Design the body of a palletizing robot's wrist. Origin: wrist pivot; x forward, y up, z sideways, in mm.

- Arm tip: 82 wide, on a shaft with taper bearings, 25 x 52 x 16.25, from z = ±64 outward, and 35 x 45 x 7 seals inside them. The arm, up to 100 wide, swings from 20° below level behind, over the top, to 60° above level in front.
- Reducer: upright at x = 220, 146 pilot, flange face y = -168, 12 M8 on a 166 circle, from below.
- Motor: same axis, face 38 above the reducer's, 95 spigot, 4 M8 on a 145 circle, from above.
- Levelling rod's stud: 300 from the pivot, 32° above level in front, on a face at z = 138; 28 pilot, M20 thread.
- Hose block: from below on the -z side, on a face at y = -164; 2 M6 at x = 196 and 244, z = -118, and two 6 mm dowels at x = 205 and 235, z = -107.
- Cable clamp: M10 at x = 76, y = -46, on a face at z = -132.
- Reducer's oil: M10x1 filler plug in front and level plug on the +z side, both at y = -142.
- Calibration: a 6 mm zero pointer, upright at x = 325, from below; a 6 mm hole along z for the pendulum's pin at x = 241, y = -196, on the +z side.

110 kg hangs at x = 220. The rod loads its stud with 11 kN at z = 155. Hosed down; 600 a year.

The arm must swing between two sides, so the body is two walls joined by a drum round the drive. It is sand cast in ductile iron on its side, with one core filling the room between the walls and a second forming the recess under the drum.

The walls are 26 mm thick and 152 mm apart, which clears the 100 mm arm. Only the near one rises to the levelling rod's stud; the far one stays low. The rod pulls 66 mm outside the near wall's middle and twists it with 11 x 66 = 726 N m. Where the wall is about 80 mm wide and 23 thick, that is some 60 MPa in shear.

The ears begin at z = ±45, 4 mm off the arm's tip. Their bearing seats are finished in one clamping, to stay in line. The reducer's pilot and the motor's spigot are both bored from below in one set-up, so that the gears between them mesh true.

The part in CadQuery (millimetres):

```python
"""Wrist housing."""

import math
import cadquery as cq

WRIST_X = 220
LINK_ARM = 300
LINK_FRONT = 32
DRAFT = 1.5
STOCK = 4
LEAD_IN = 0.8
DRILL_POINT, JIG_POINT = 140, 118
SEAT_PRESS = 0.03  # the seats of outer rings are bored P7
PITCH = {3: 0.5, 4: 0.7, 5: 0.8, 6: 1, 8: 1.25, 10: 1.5, 12: 1.75, 16: 2, 20: 2.5, 24: 3}
POINTER_D = 6
POINTER_L = 100
EYE_R = 41
UPPER_ROD_Z = 163
ROD_W = 46
ROD_GAP = 2
EAR_IN = 45
EAR_OUT = 108
EAR_SEAT = 64
WRIST_SEAL = (35, 45, 7)
SIDE_IN, SIDE_OUT, PANEL_DEPTH, DATE_PAD = 76, 102, 3, (128, -52)
WRIST_FAR, CABLE_POST = 132, (76, -46)
WRIST_MOTOR_FACE, WRIST_OUTPUT = -130, -228
HOSE_BLOCK_TOP = -164
HOSE_DOWEL_L = 16
OIL_LEVEL = -142
OIL_OFFSET = 21.5
FILLER_FACE = 120
WRIST_BEARING = (25, 52, 16.25)  # 30205
STUD_PILOT, STUD_PILOT_L, STUD_THREAD_L = 28, 12, 22
CAP_NECK = 2.4
WRIST_GEAR = {"body": 146, "flange_to": 60, "case_screws": (166, 12)}
SMALL_MOTOR = {"circle": 145, "spigot": 95}
SLOPE = math.tan(math.radians(DRAFT))


def polar(radius, angle, about=(0, 0)):
    return about[0] + radius * math.cos(math.radians(angle)), about[1] + radius * math.sin(math.radians(angle))


def ring(circle, count, start=0, about=(0, 0)):
    return [polar(circle / 2, start + 360 * k / count, about) for k in range(count)]


def grid(length, width, about=(0, 0)):
    return [(about[0] + i * length / 2, about[1] + j * width / 2) for i, j in ((1, 1), (-1, 1), (-1, -1), (1, -1))]


def oblong(length, width, radius, about=(0, 0)):
    return [(x, y, radius) for x, y in grid(length, width, about)]


def place(x, y, z=0):
    return cq.Location(cq.Vector(x, y, z))


def eye(x, y, r):
    """A station that is a round eye about (x, y)."""
    return x, y, r, True


def outline(stations, inset=0):
    """A wire through corners (x, y), rounded corners (x, y, r) and round eyes, taken anticlockwise.

    An inset moves it inwards; every corner must then be rounded."""
    spots = [(cq.Vector(s[0], s[1], 0), s[2] if len(s) > 3 else 0) for s in stations]
    ways = []
    for (a, ra), (b, rb) in zip(spots, spots[1:] + spots[:1]):
        ways.append(math.atan2((b - a).y, (b - a).x) + math.asin((ra - rb) / (b - a).Length))
    along = lambda way: cq.Vector(math.cos(way), math.sin(way), 0)
    turns = []
    for k, (station, (centre, radius)) in enumerate(zip(stations, spots)):
        way, turn = ways[k - 1], (ways[k] - ways[k - 1]) % math.tau
        if not radius and len(station) > 2 and station[2]:
            turn -= math.tau * (turn > math.pi)
            radius = math.copysign(station[2], turn)
            centre = centre - along(way) * (radius * math.tan(turn / 2)) + along(way + math.pi / 2) * radius
        turns.append([centre + along(way + turn * f - math.pi / 2) * (radius - inset) for f in (0, 0.5, 1)] if radius else [centre])
    edges = []
    for here, after in zip(turns, turns[1:] + turns[:1]):
        edges += [cq.Edge.makeThreePointArc(*here)] if len(here) > 1 else []
        edges += [cq.Edge.makeLine(here[-1], after[0])] if (after[0] - here[-1]).Length > 1e-6 else []
    return cq.Wire.assembleEdges(edges)


def prism(stations, z0, z1):
    return cq.Solid.extrudeLinear(outline(stations).moved(place(0, 0, z0)), [], cq.Vector(0, 0, z1 - z0))


def turned(profile):
    """A solid of revolution about Z through (radius, z) or (radius, z, fillet)."""
    wire = outline(profile).moved(cq.Location(cq.Plane.named("XZ")))
    return cq.Solid.revolve(wire, [], 360.0, cq.Vector(0, 0, 0), cq.Vector(0, 0, 1))


def disc(d, z0, z1):
    return turned([(0, z0), (d / 2, z0), (d / 2, z1), (0, z1)])


def boss(at, radius, z0, z1, edge=3, parting=0):
    """A round boss with draft, widest at the parting or at the end that is nearest to it."""
    mid = min(max(parting, z0), z1)
    side = [(radius - SLOPE * (mid - z0), z0, edge * (mid > z0)), *[(radius, mid)] * (z0 < mid < z1), (radius - SLOPE * (z1 - mid), z1, edge * (mid < z1))]
    return turned([(0, z0), *side, (0, z1)]).moved(place(*at))


def slab(stations, z0, z1, edge, parting=0):
    """A cast plate with draft both ways from the parting; edge rounds both faces, or is (lower, upper)."""
    mid = min(max(parting, z0), z1)
    halves = []
    for z, radius in zip((z0, z1), edge if isinstance(edge, tuple) else (edge, edge)):
        if z != mid:
            wide = outline(stations).moved(place(0, 0, mid))
            narrow = outline(stations, SLOPE * abs(z - mid)).moved(place(0, 0, z))
            half = cq.Workplane(obj=cq.Solid.makeLoft([wide, narrow], True))
            if radius:
                half = half.faces(">Z" if z > mid else "<Z").edges().fillet(radius)
            halves.append(half)
    return halves[0].union(halves[1]) if len(halves) > 1 else halves[0]


SIDES = {
    "+Z": cq.Location(cq.Plane((0, 0, 0), (1, 0, 0), (0, 0, 1))),
    "-Z": cq.Location(cq.Plane((0, 0, 0), (1, 0, 0), (0, 0, -1))),
    "+Y": cq.Location(cq.Plane((0, 0, 0), (1, 0, 0), (0, 1, 0))),
    "-Y": cq.Location(cq.Plane((0, 0, 0), (1, 0, 0), (0, -1, 0))),
    "+X": cq.Location(cq.Plane((0, 0, 0), (0, 1, 0), (1, 0, 0))),
}


def at_each(points, room):
    return cq.Compound.makeCompound([room.moved(place(*at)) for at in points])


def land(at, d, z):
    return at_each(at, disc(d, z, z + STOCK + 1))


def flat(at, length, width, z, corner=10):
    return at_each(at, prism(oblong(length, width, corner), z, z + STOCK + 1))


def bore(at, d, top, depth):
    """A fitted bore with a lead-in."""
    r = d / 2
    return at_each(at, turned([(0, top - depth), (r, top - depth), (r, top - LEAD_IN), (r + LEAD_IN + 0.2, top + 0.2), (0, top + 0.2)]))


def groove(at, d, top, depth):
    return at_each(at, disc(d, top - depth, top))


def point_of(d, angle):
    return d / 2 / math.tan(math.radians(angle / 2))


def drill(at, d, top, depth, point=JIG_POINT):
    r, floor = d / 2, top - depth
    return at_each(at, turned([(0, floor - point_of(d, point)), (r, floor), (r, top + 1), (0, top + 1)]))


def tap(at, d, top, depth, pitch=0, point=JIG_POINT):
    pitch = pitch or PITCH[d]
    r, core, drilled = d / 2, d - pitch, depth + 2.5 * pitch
    return at_each(at, turned([(0, top - drilled - point_of(core, point)), (core / 2, top - drilled), (core / 2, top - depth), (r, top - depth), (r, top + 1), (0, top + 1)]))


def machine(body, *lists):
    """Cuts the features from the body."""
    for features in lists:
        for side, cuts in features.items():
            for room in cuts.values():
                body = body.cut(room.moved(SIDES[side]))
    return body


def shifted(points, by):
    return [(x + by[0], y + by[1]) for x, y in points]


def flipped(points):
    """Points as they lie when the piece is turned over about X."""
    return [(x, -y) for x, y in points]


ORIGIN = (0, 0)
FRONT_CORNER = polar(LINK_ARM, LINK_FRONT)
WRIST_FACE = WRIST_OUTPUT + WRIST_GEAR["flange_to"]
HORN_STUD_Z = UPPER_ROD_Z - ROD_W / 2 - ROD_GAP
UPRIGHT = SIDES["+Y"]
AXIS_4 = (WRIST_X, 0)
WRIST_RIM = 112
WRIST_LEVEL, WRIST_FILLER = (WRIST_X - OIL_OFFSET, OIL_LEVEL), (OIL_LEVEL, OIL_OFFSET)
HOSE_SCREWS, HOSE_DOWELS = [(-24, 118), (24, 118)], [(-15, 107), (15, 107)]
PENDULUM_LUG, WRIST_POINTER, WRIST_POINTER_TIP = polar(120, -80, AXIS_4), (WRIST_X + 105, 0), -240


def ear_features():
    outside = WRIST_BEARING[1]
    return {
        "ear face": land([ORIGIN], 2 * EYE_R + 10, EAR_OUT),
        "seal seat": bore([ORIGIN], WRIST_SEAL[1], EAR_OUT, EAR_OUT - EAR_IN + 1),
        "wrist bearing seat": bore([ORIGIN], outside - SEAT_PRESS, EAR_OUT, EAR_OUT - EAR_SEAT),
        "groove for the cap's bead": groove([ORIGIN], outside + 1.6, EAR_OUT - CAP_NECK, 2.15),
    }


WRIST_FIXTURE = {
    "-Y": {
        "drain holes": drill([(122, -62), (122, 62)], 6, 150, 20),
        "zero pointer": drill([WRIST_POINTER], POINTER_D, 159, 159 + WRIST_POINTER_TIP + POINTER_L + 1),
    },
    "+Z": {
        "pendulum pin hole": drill([(PENDULUM_LUG[0], -196)], 6, 135, 36),
        "fixture hole": drill([(150, -105)], 6, SIDE_OUT, 28),
    },
    "-Z": {"fixture hole": drill([(150, 105)], 6, SIDE_OUT, 28)},
}
WRIST_FEATURES = {
    "-Y": {
        "reducer face": land([AXIS_4], 199, -WRIST_FACE),
        "reducer pilot": bore([AXIS_4], WRIST_GEAR["body"], -WRIST_FACE, 6),
        "reducer screws": tap(ring(*WRIST_GEAR["case_screws"], 0, AXIS_4), 8, -WRIST_FACE, 16, point=DRILL_POINT),
        "motor spigot": bore([AXIS_4], SMALL_MOTOR["spigot"], -WRIST_FACE - 20, WRIST_MOTOR_FACE - WRIST_FACE - 15),
        "motor face, from behind": groove([AXIS_4], 164, -WRIST_MOTOR_FACE, STOCK + 1),
        "hose block face": flat([(WRIST_X, -122)], 92, 48, -HOSE_BLOCK_TOP),
        "hose block screws": tap(flipped(shifted(HOSE_SCREWS, AXIS_4)), 6, -HOSE_BLOCK_TOP, 13, point=DRILL_POINT),
        "hose block dowels": drill(flipped(shifted(HOSE_DOWELS, AXIS_4)), POINTER_D, -HOSE_BLOCK_TOP, HOSE_DOWEL_L / 2 + 2, DRILL_POINT),
    },
    "+Z": {
        **ear_features(),
        "stud face": land([FRONT_CORNER], 2 * EYE_R + 10, HORN_STUD_Z),
        "stud pilot": bore([FRONT_CORNER], STUD_PILOT, HORN_STUD_Z, STUD_PILOT_L + 1),
    },
    "-Z": ear_features(),
}
WRIST_HOLES = {
    "+Y": {"motor screws": tap(ring(SMALL_MOTOR["circle"], 4, 45, AXIS_4), 8, WRIST_MOTOR_FACE, 18)},
    "+Z": {
        "stud thread": tap([FRONT_CORNER], 20, HORN_STUD_Z - STUD_PILOT_L - 1, STUD_THREAD_L + 3),
        "level plug": tap([WRIST_LEVEL], 10, WRIST_RIM, 20, 1),
        "oil way": drill([WRIST_LEVEL], 9, WRIST_RIM, WRIST_RIM - 36),
    },
    "+X": {
        "filler plug": tap([WRIST_FILLER], 10, WRIST_X + FILLER_FACE, 11, 1),
        "oil way": drill([WRIST_FILLER], 9, WRIST_X + FILLER_FACE, FILLER_FACE - 36),
    },
    "-Z": {"cable clamp": tap(flipped([CABLE_POST]), 10, WRIST_FAR, 13)},
}


def wrist_housing_casting():
    ear, sole = eye(0, 0, EYE_R + 5), -152
    near = [ear, (112, sole, 24), (288, sole, 12), (288, -128, 12), (248, -84, 70), (272, 90, 300), eye(*FRONT_CORNER, EYE_R - 1), (202, 140, 100), (146, 8, 44)]
    part = slab(near, SIDE_IN, SIDE_OUT, (6, 10), SIDE_IN + 8)
    panel = [(44, -52, 10), (122, -128, 14), (246, -128, 10), (224, -88, 60), (246, 102, 10), (214, 106, 10), (162, -16, 60), (66, 6, 10)]
    part = part.cut(slab(panel, SIDE_OUT - PANEL_DEPTH, SIDE_OUT + 4, 2, SIDE_OUT + 4))
    part = part.union(boss(DATE_PAD, 22, SIDE_OUT - PANEL_DEPTH - 1, SIDE_OUT - 1, 1))
    part = part.union(slab([ear, (112, sole, 24), (276, sole, 12), (266, -120, 14), (150, -70, 100)], -SIDE_OUT, -SIDE_IN, (10, 6), -SIDE_IN - 8))
    part = part.union(slab([(28, -72, 5), (116, sole + 2, 16), (200, sole + 2, 5), (200, sole + 18, 5), (122, sole + 18, 10), (38, -60, 5)], -SIDE_IN - 6, SIDE_IN + 6, 0))
    drum = turned([(0, WRIST_FACE - STOCK), (97, WRIST_FACE - STOCK), (99, sole - 6, 4), (WRIST_RIM, sole - 4, 5), (WRIST_RIM, WRIST_MOTOR_FACE - 6, 8), (0, WRIST_MOTOR_FACE - 1)])
    part = part.union(drum.moved(UPRIGHT * place(*AXIS_4)))
    part = part.union(boss(AXIS_4, 81, sole, WRIST_MOTOR_FACE + STOCK, 0, sole).moved(UPRIGHT))
    for side in (-1, 1):
        part = part.union(boss(ORIGIN, EYE_R, *sorted((side * EAR_IN, side * (EAR_OUT + STOCK))), 2, side * (SIDE_IN + 8)))
    part = part.union(boss(FRONT_CORNER, EYE_R, SIDE_IN - 2, HORN_STUD_Z + STOCK, 3, SIDE_IN + 8))
    part = part.union(slab(oblong(72, 30, 5, (WRIST_X, HOSE_BLOCK_TOP + 11)), -WRIST_FAR, -SIDE_IN - 8, 2))
    part = part.union(boss(WRIST_FILLER, 10, WRIST_X + 76, WRIST_X + FILLER_FACE, 2).moved(SIDES["+X"]))
    part = part.union(boss(CABLE_POST, 13, -WRIST_FAR, -SIDE_IN - 8, 2, -SIDE_IN - 8))
    part = part.union(boss(PENDULUM_LUG, 17, -212, sole + 12, 5, sole).moved(UPRIGHT))  # lug for the calibration pendulum
    return part.cut(boss(AXIS_4, 56, WRIST_FACE - 6, WRIST_FACE + 20, 3, -300).moved(UPRIGHT))


result = machine(wrist_housing_casting(), WRIST_FEATURES, WRIST_FIXTURE, WRIST_HOLES)
```
